- Closes a drone's motor pod from below, carries the nozzle rod, and guards the motor's outboard side against knocks.
- Datum: motor axis; z = 0 on the arm's axis, x outboard.
- Pod: 72 mm round, 67 mm bore, underside at z = -27. A 36 mm wide neck runs inboard to x = -38. Four M3 threads at radius 31.5, at 40, 130, 230 and 320 degrees.
- Motor: 71 mm across, z = 5 to 39. It needs cooling air.
- Blades: lowest edge at z = 40.
- Rod socket below: 7.9 mm pilot, three M3 threads at radius 9. It hangs 0.1 kg, or 3 N in a hard landing.
- Crop spray, sun; 1,200 a year.

Floor and guard are one moulding, since at 1,200 a year a mould costs less than joining two pieces. PA6-GF30 gives the thin cage its stiffness.

The floor is 3.5 mm thick and follows the pod's outline, except on the outboard side, where it reaches 11.5 mm past the pod to carry the cage. Four short lips, 2 mm high, centre it in the 67 mm bore. An 8.1 mm hole centres the rod socket, and three screws hold it.

The cage covers only the outboard side, about 60 degrees each way. Four posts and a top rail leave wide windows for air. The rail ends at z = 32, which is 8 mm under the lowest blade edge. Its inside there is 15 mm from the motor.

The cage leans outward by 3 degrees. The core can then form its inside and shut against the cavity in the windows, so the mould needs no slides. A 4 mm high kerb stiffens the floor's edge between the posts.

The part in FreeCAD (millimetres):

```python
"""Pod cover. The pod's floor, with the cage that guards the motor."""

import math
import FreeCAD as App
import Part
from FreeCAD import Vector

CLEAR = {3: 3.4, 4: 4.5, 5: 5.5}
POD_R = 36
POD_BOTTOM = -27
POD_WALL = 2.5
CHIN_W = 36
COVER_PCR = 31.5
COVER_ANGLES = (40, 130, 230, 320)
COVER_T, GUARD_R, GUARD_T, GUARD_TOP, GUARD_LEAN = 3.5, 47.5, 4, 32, 3
GUARD_POSTS, POST_W, GUARD_RAIL, GUARD_KERB = (-56, -21, 21, 56), (6, 8.5), 5, 4
GUARD_SPAN, COVER_END = 61, -37.6
ROD_PCR = 9
ROD_PILOT_D = 8
ORIGIN, AXIS_Z = Vector(0, 0, 0), Vector(0, 0, 1)


def tan(degrees):
    return math.tan(math.radians(degrees))


def polar(r, degrees):
    return r * math.cos(math.radians(degrees)), r * math.sin(math.radians(degrees))


def mirrored(half):
    """An outline from its right half."""
    return [*half, *[(-x, y) for x, y in reversed(half)]]


def outline(points):
    """A face from the corners of a polygon."""
    return Part.Face(Part.makePolygon([*points, points[0]]))


def ring(points, start, angle):
    """A section of (radius, z) points, revolved about Z from the start angle."""
    face = outline([Vector(r, 0, z) for r, z in points])
    face.rotate(ORIGIN, AXIS_Z, start)
    return face.revolve(ORIGIN, AXIS_Z, angle)


def hole(d, x=0, y=0):
    """A plain through hole."""
    return Part.makeCylinder(d / 2, 600, Vector(x, y, -300))


COVER_SCREWS = [polar(COVER_PCR, a) for a in COVER_ANGLES]
ROD_SCREWS = [polar(ROD_PCR, a) for a in (0, 120, 240)]


def pod_plan(end, width=CHIN_W, radius=5):
    """The can with its neck, as far as it reaches at some height."""
    y = width / 2 + radius
    centre = Vector(-math.sqrt((POD_R + radius) ** 2 - y ** 2), y, 0)
    on_neck = Vector(centre.x, width / 2, 0)
    on_can = centre * (POD_R / (POD_R + radius))
    middle = centre + ((on_neck - centre) + (on_can - centre)).normalize() * radius
    corner = Vector(end, width / 2, 0)

    def flip(p):
        return Vector(p.x, -p.y, p.z)

    edges = [
        Part.LineSegment(flip(corner), corner),
        Part.LineSegment(corner, on_neck),
        Part.Arc(on_neck, middle, on_can),
        Part.Arc(on_can, Vector(POD_R, 0, 0), flip(on_can)),
        Part.Arc(flip(on_can), flip(middle), flip(on_neck)),
        Part.LineSegment(flip(on_neck), flip(corner)),
    ]
    return Part.Face(Part.Wire([e.toShape() for e in edges]))


def guard_r(z):
    """Inside radius of the guard's cage."""
    return GUARD_R + (z - POD_BOTTOM) * tan(GUARD_LEAN)


floor, rail, kerb = POD_BOTTOM - COVER_T, GUARD_TOP - GUARD_RAIL, POD_BOTTOM + GUARD_KERB

posts = []
foot, head = POST_W
for angle in GUARD_POSTS:
    section = mirrored([(foot / 2, floor), (head / 2, GUARD_TOP)])
    post = outline([Vector(40, y, z) for y, z in section]).extrude(Vector(20, 0, 0))
    post.rotate(ORIGIN, AXIS_Z, angle)
    posts.append(post)
cage = ring([(40, rail), (60, rail), (60, GUARD_TOP), (40, GUARD_TOP)], GUARD_POSTS[0], 2 * GUARD_POSTS[-1])
cage = cage.fuse(posts).removeSplitter()
wall = [(guard_r(floor), floor), (guard_r(floor) + GUARD_T, floor), (guard_r(GUARD_TOP) + GUARD_T, GUARD_TOP), (guard_r(GUARD_TOP), GUARD_TOP)]
cage = cage.common(ring(wall, -90, 180))

cover = pod_plan(COVER_END).translated(Vector(0, 0, floor)).extrude(Vector(0, 0, COVER_T))
# the floor under the guard, with the kerb along its rim
rim = [
    (30, floor),
    (guard_r(floor), floor),
    (guard_r(kerb), kerb),
    (GUARD_R - 2, kerb),
    (GUARD_R - 2.5, POD_BOTTOM),
    (30, POD_BOTTOM),
]
cover = cover.fuse(ring(rim, -GUARD_SPAN, 2 * GUARD_SPAN)).removeSplitter()
cover = cover.fuse(cage).removeSplitter()

lip_r = POD_R - POD_WALL - 0.2
lip = [(lip_r - 1.6, POD_BOTTOM), (lip_r, POD_BOTTOM), (lip_r - 0.3, POD_BOTTOM + 2), (lip_r - 1.4, POD_BOTTOM + 2)]
lips = [ring(lip, angle, 30) for angle in (-15, 70, 160, 260)]  # lips that centre it in the pod
cover = cover.fuse(lips).removeSplitter()

holes = [hole(CLEAR[3], x, y) for x, y in COVER_SCREWS + ROD_SCREWS]
holes.append(hole(ROD_PILOT_D + 0.1))
cover = cover.cut(holes)

result = cover
Part.show(result)
```
